We need the side and tail walls of a quadcopter's rear body, 2,000 a year, for sun, dust and showers. x runs from the centreline, y aft from the rotors' middle, z up from the arms' top.

- It stands on a plate at z −6, under a deck at z 32, and meets the front shell at y 18. On the −x side a socket holder, which ends at y 17, stands in the front shell's place.
- Lower plate, without an ear on its −x side: 69 mm wide at y 18, 86 from y 31 to 59, 49 from y 78 to 137. The deck is 1 mm narrower and has no waist. It stands on 5 mm posts of its own at x ±28, y 55 and x ±17, y 131.
- Two arms, z −6 to 0, cross the walls from about y 26 to 65. Each carries a wire cover 11 wide and 5 high.
- A floor plate, z 0 to 2, has a tab each side at y 92, 10 long, reaching x ±23.5. It must hold the shell while the deck is off.
- Battery: 44 wide, y 24 to 127. Three link leads run forward from it within x −31 to −21, z 23 to 31. Its rubber lead clamp, with a 10.4 mm neck, sits in the −x wall at y 45, from z 11 up.
- A 36 mm wide antenna seat bolts to the tail by two M3 at x ±12.5, z 27.5, with four leads between them.
- A tie needs an 8 mm square slot in the +x wall at y 39, z 13.

Only the battery, its lead clamp and the antenna seat load these walls, so this is a thin cover: ASA for sunlight, with 1.6 mm walls. A mould pays at 2,000 a year. The walls lean 1° and widen downward, so the core forms the bay and the arm notches in one pull. The notches leave 0.2 mm over the arms and covers.

A cross bar 2.4 mm thick ahead of the battery and two ribs behind it keep the cells from sliding. The floor's tabs snap into a window on each side, over a ramp at the wall's lower edge, so no screws are needed there.

The tail wall is 2.4 mm thick, with 3 mm pads at the two screws, because the antenna seat hangs from it. Its outside is flat there in spite of the draft. An open notch in the −x wall takes the lead clamp from above, and the deck closes it. Three slots a side near the tail let air through.

The model, in build123d:

```python
"""Rear shell."""

from functools import cache
from math import radians, tan
from build123d import *

ADD, CUT, COMMON = Mode.ADD, Mode.SUBTRACT, Mode.INTERSECT
UP = (0, 0, 1)
LEFT = (1, 0, 0)
FORE = (0, -1, 0)
AFT = (0, 1, 0)
STANDING = (Align.CENTER, Align.CENTER, Align.MIN)
SIDES = (1, -1)
CORNERS = [(1, -1), (-1, -1), (1, 1), (-1, 1)]  # front left, front right, rear left, rear right
MOTOR_X, MOTOR_Y = 162, 150
ARM_ANGLE = 41
ARM_T, BOTTOM_T, MIDDLE_T = 6, 3, 2
STANDOFF_L = 30
BELLY = -ARM_T - BOTTOM_T
ROOF = MIDDLE_T + STANDOFF_L
WALL, DRAFT = 1.6, 1  # of the mouldings; the draft in degrees
LEAN = tan(radians(DRAFT))
M3_CLEAR = 3.3
NOSE_W, SHOULDER_W, WAIST_W = 24, 42.5, 34  # half widths
BODY_FRONT = -120
SEAM = 18
BODY_REAR = 137
FRONT_SHOULDER = [(NOSE_W, -78), (SHOULDER_W, -68)]
REAR_SHOULDER = [(SHOULDER_W, 59), (NOSE_W, 78)]
WAIST = [(SHOULDER_W, -39), (WAIST_W, -26), (WAIST_W, SEAM), (SHOULDER_W, 31)]
ARM_EDGE = [(23, 5), (9, 13), (-8, 13), (-17, 9), (-139, 11)]  # along and across the arm, from the motor's axis
ARM_ROOT = [(-157, 22), (-169, 22), (-188, 13), (-202, 13), (-213.3, 0), (-202, -13), (-165, -13)]
BARB_L = 10
BARB_Y = 92
TIE_SLOTS, TIE_SLOT_Z = (-49, 39), 13
VENTS, VENT_Z, WAIST_SLOT = (111, 119, 127), 2.5, (-12, 5, -2)
BAR_T, LINK_NOTCH = 2.4, (-31.3, -21, 22.5)  # the bars that the cells lie against, and the notch for their link leads
COVER_W = 11
COVER_H = 5
COVER_FROM = -163
ARM_PLAY = 0.2  # over an arm or wire cover, in the shells' notches
NOTCH_ENDS = [(-40, -34.5, COVER_H + ARM_PLAY), (22.5, 30, ARM_PLAY)]  # where a notch crosses a slanted wall it ends square
SEAT_W = 36
SEAT_BOTTOM = 22
SEAT_SCREW = (12.5, 27.5)
REAR_WALL = 2.4
REAR_PAD = 3
PACK_INNER = 24
AFT_PACK_L = 103
LEAD_Y = 45
CLAMP_X = (-44.3, -39.3)
CLAMP_W = 10
CLAMP_FOOT = 11


def both(*points):
    """The points and their mirror images across the middle."""
    return [(side * p[0], *p[1:]) for p in points for side in SIDES]


def symmetric(half):
    """A closed outline from its +x half."""
    return [*half, *[(-p[0], *p[1:]) for p in reversed(half)]]


def outline(points, radius=0):
    """A polygon with rounded corners; a third value gives a corner a radius of its own."""
    with BuildSketch(mode=Mode.PRIVATE) as sketch:
        with BuildLine():
            Polyline([p[:2] for p in points], close=True)
        make_face()
        for x, y, *own in points:
            if r := (own[0] if own else radius):
                fillet(sketch.vertices().sort_by_distance((x, y, 0))[0], r)
    return sketch.sketch


def grown(sketch, amount):
    with BuildSketch(mode=Mode.PRIVATE) as larger:
        add(sketch)
        offset(amount=amount)
    return larger.sketch


def sketch_plane(axis, at):
    return {"x": (Plane.YZ.offset(at), LEFT), "y": (Plane.XZ.offset(-at), AFT), "z": (Plane.XY.offset(at), UP)}[axis]


def prism(sketch, axis, start, end, mode=ADD):
    """Extrudes a sketch along an axis; the sketch is drawn in the two other coordinates, in their order."""
    plane, way = sketch_plane(axis, start)
    extrude([face.moved(plane.location) for face in sketch.faces()], amount=end - start, dir=way, mode=mode)


def drafted(sketch, axis, start, end, mode=ADD, angle=DRAFT):
    """A prism that narrows from start to end, so that it leaves its mould."""
    plane, way = sketch_plane(axis, start)
    run = Vector(way) * (end - start)
    for face in sketch.faces():
        solid = Solid.extrude(face.moved(plane.location), run)
        walls = [wall for wall in solid.faces() if abs(wall.normal_at().dot(Vector(way))) < 0.5]
        add(solid.draft(walls, Plane(plane.origin, z_dir=run), angle), mode=mode)


def flared(sketch, axis, start, end, mode=ADD):
    """A prism that widens from start to end."""
    drafted(sketch, axis, start, end, mode, -DRAFT)


def panel(u0, u1, v0, v1, radius=0):
    return outline([(u0, v0), (u1, v0), (u1, v1), (u0, v1)], radius)


def block(x0, x1, y0, y1, z0, z1, mode=ADD):
    with Locations(((x0 + x1) / 2, (y0 + y1) / 2, (z0 + z1) / 2)):
        Box(abs(x1 - x0), abs(y1 - y0), abs(z1 - z0), mode=mode)


def facing(point, way):
    return Plane(origin=point, z_dir=way).location


def boss(points, way, d, length, mode=ADD):
    with Locations([facing(p, way) for p in points]):
        Cylinder(d / 2, length, align=STANDING, mode=mode)


ARM_FRAMES = [Location((sx * MOTOR_X, sy * MOTOR_Y, 0), (0, 0, sy * (90 - sx * (90 - ARM_ANGLE)))) for sx, sy in CORNERS]
ARM_PLACES = [frame * Location((0, 0, -ARM_T / 2), (0 if sx == sy else 180, 0, 0)) for frame, (sx, sy) in zip(ARM_FRAMES, CORNERS)]


@cache
def body_plan(nose=(NOSE_W, BODY_FRONT)):
    return outline(symmetric([nose, *FRONT_SHOULDER, *WAIST, *REAR_SHOULDER, (NOSE_W, BODY_REAR)]), 2.5)


@cache
def arm_plan():
    return outline([*ARM_EDGE, *ARM_ROOT, *[(x, -y) for x, y in reversed(ARM_EDGE)]], 3)


UNDER, OUTSIDE = BELLY - 4, SHOULDER_W + 20  # cuts run out below the shells and beside them
INSIDE = NOSE_W - WALL


@cache
def shell_room():
    """The bay, and the notches for the arms and their wire covers. The waist's slot and the front arms' notches lie ahead of this shell."""
    (front, rear, top), cover = WAIST_SLOT, COVER_W / 2 + 0.3
    with BuildPart(mode=Mode.PRIVATE) as room:
        flared(grown(body_plan(), -WALL), "z", ROOF, UNDER)
        for place, frame in zip(ARM_PLACES, ARM_FRAMES):
            flared(Pos(0, 0, ARM_T / 2) * place * grown(arm_plan(), 0.3), "z", ARM_PLAY, UNDER)
            flared(frame * panel(COVER_FROM - 7, COVER_FROM + 17, -cover, cover), "z", COVER_H + ARM_PLAY, UNDER)
        flared(panel(-WAIST_W - 3, WAIST_W + 3, front, rear), "z", top, UNDER)
        for y0, y1, height in NOTCH_ENDS:
            flared(panel(-SHOULDER_W - 2, SHOULDER_W + 2, y0, y1), "z", height, UNDER)
    return room.part


def seam(gap):
    """The plane in which the two shells meet; it leans by the draft."""
    return Plane(origin=(0, SEAM + gap, (ROOF - ARM_T) / 2), z_dir=(0, 1, LEAN))


def tie_slot(side, y):
    prism(panel(y - 4, y + 4, TIE_SLOT_Z - 4, TIE_SLOT_Z + 4, 1), "x", side * (SHOULDER_W - 3), side * OUTSIDE)


def link_notch(way):
    x0, x1, floor = LINK_NOTCH
    with BuildPart(mode=Mode.PRIVATE) as notch:
        drafted(panel(x0, x1, way * (PACK_INNER + 0.5), way * (PACK_INNER - BAR_T - 1.2)), "z", ROOF, floor)
    return notch.part


def pack_stops(way, length, rib_foot):
    """A bar across the body and two ribs, between which a block of cells sits. The bar dips under the battery's link leads."""
    (_, step, floor), near, far = LINK_NOTCH, way * (PACK_INNER - 0.3), way * (PACK_INNER + length + 0.3)
    with BuildPart(mode=Mode.PRIVATE) as bar:
        drafted(panel(-SHOULDER_W, SHOULDER_W, near, near - way * BAR_T), "z", ROOF, floor - 4)
        prism(outline([(SHOULDER_W, ROOF - 4), (step + 6, ROOF - 4), (step + 3, floor - 4), (SHOULDER_W, floor - 4)]), "y", near + way, near - way * 2 * BAR_T, CUT)
        flared(grown(body_plan(), -WALL / 2), "z", ROOF, 0, COMMON)
        add(link_notch(way), mode=CUT)
    add(bar.part)
    for side in SIDES:
        drafted(panel(side * (NOSE_W - 0.3), side * (NOSE_W - 4.3), far, far + way * 1.8), "z", ROOF, rib_foot)


def rear_windows(side):
    with BuildPart(mode=Mode.PRIVATE) as windows:
        if side > 0:
            tie_slot(side, TIE_SLOTS[1])
        for y in VENTS:
            prism(panel(y - 2, y + 2, VENT_Z - 5.5, VENT_Z + 5.5, 1), "x", side * (INSIDE - 1), side * OUTSIDE)
        block(side * (INSIDE - 1), side * OUTSIDE, BARB_Y - BARB_L / 2 - 2, BARB_Y + BARB_L / 2 + 2, -0.1, MIDDLE_T + 0.3)  # snaps over the middle plate's tab
    return windows.part


def tail_seat():
    """The flat for the antenna's seat, with the holes for its screws and leads."""
    with BuildPart(mode=Mode.PRIVATE) as flat:
        block(-SEAT_W / 2 - 0.6, SEAT_W / 2 + 0.6, BODY_REAR, BODY_REAR + 20, SEAT_BOTTOM - 0.3, ROOF)
        boss([(x, BODY_REAR, z) for x, z in both(SEAT_SCREW)], FORE, M3_CLEAR, REAR_PAD)
        boss([(0, BODY_REAR, SEAT_SCREW[1])], FORE, 6, REAR_PAD)
    return flat.part


def barb_ramps():
    with BuildPart(mode=Mode.PRIVATE) as ramps:
        for side in SIDES:
            ramp = [(INSIDE - 0.5, 2.5 - ARM_T), (INSIDE + 0.4, 2.5 - ARM_T), (INSIDE + 1.3, -ARM_T), (INSIDE - 0.5, -ARM_T)]
            prism(outline([(side * x, z) for x, z in ramp]), "y", BARB_Y - BARB_L / 2 - 2, BARB_Y + BARB_L / 2 + 2)
    return ramps.part


with BuildPart(mode=Mode.PRIVATE) as lining:  # the rear wall is thicker, as it carries the antenna's seat
    drafted(panel(-SHOULDER_W, SHOULDER_W, BODY_REAR - REAR_WALL, BODY_REAR + WALL), "z", ROOF, MIDDLE_T + 0.5)
    flared(grown(body_plan(), -WALL / 2), "z", ROOF, 0, COMMON)
with BuildPart() as shell:
    flared(body_plan(), "z", ROOF, -ARM_T)
    split(bisect_by=seam(0.1), keep=Keep.TOP)
    add(shell_room(), mode=CUT)
    pack_stops(1, AFT_PACK_L, ROOF - 10)
    add(lining.part)
    for x, z in both(SEAT_SCREW):
        prism(outline([(x - 3.3, ROOF), (x - 3.1, z - 3.1, 3), (x + 3.1, z - 3.1, 3), (x + 3.3, ROOF)]), "y", BODY_REAR - REAR_PAD, BODY_REAR - 1)
    add(tail_seat(), mode=CUT)
    add(barb_ramps(), mode=CUT)
    for side in SIDES:
        add(rear_windows(side), mode=CUT)
    flared(panel(*CLAMP_X, LEAD_Y - CLAMP_W / 2, LEAD_Y + CLAMP_W / 2), "z", CLAMP_FOOT, ROOF, CUT)  # for the lead clamp

result = shell.part
```
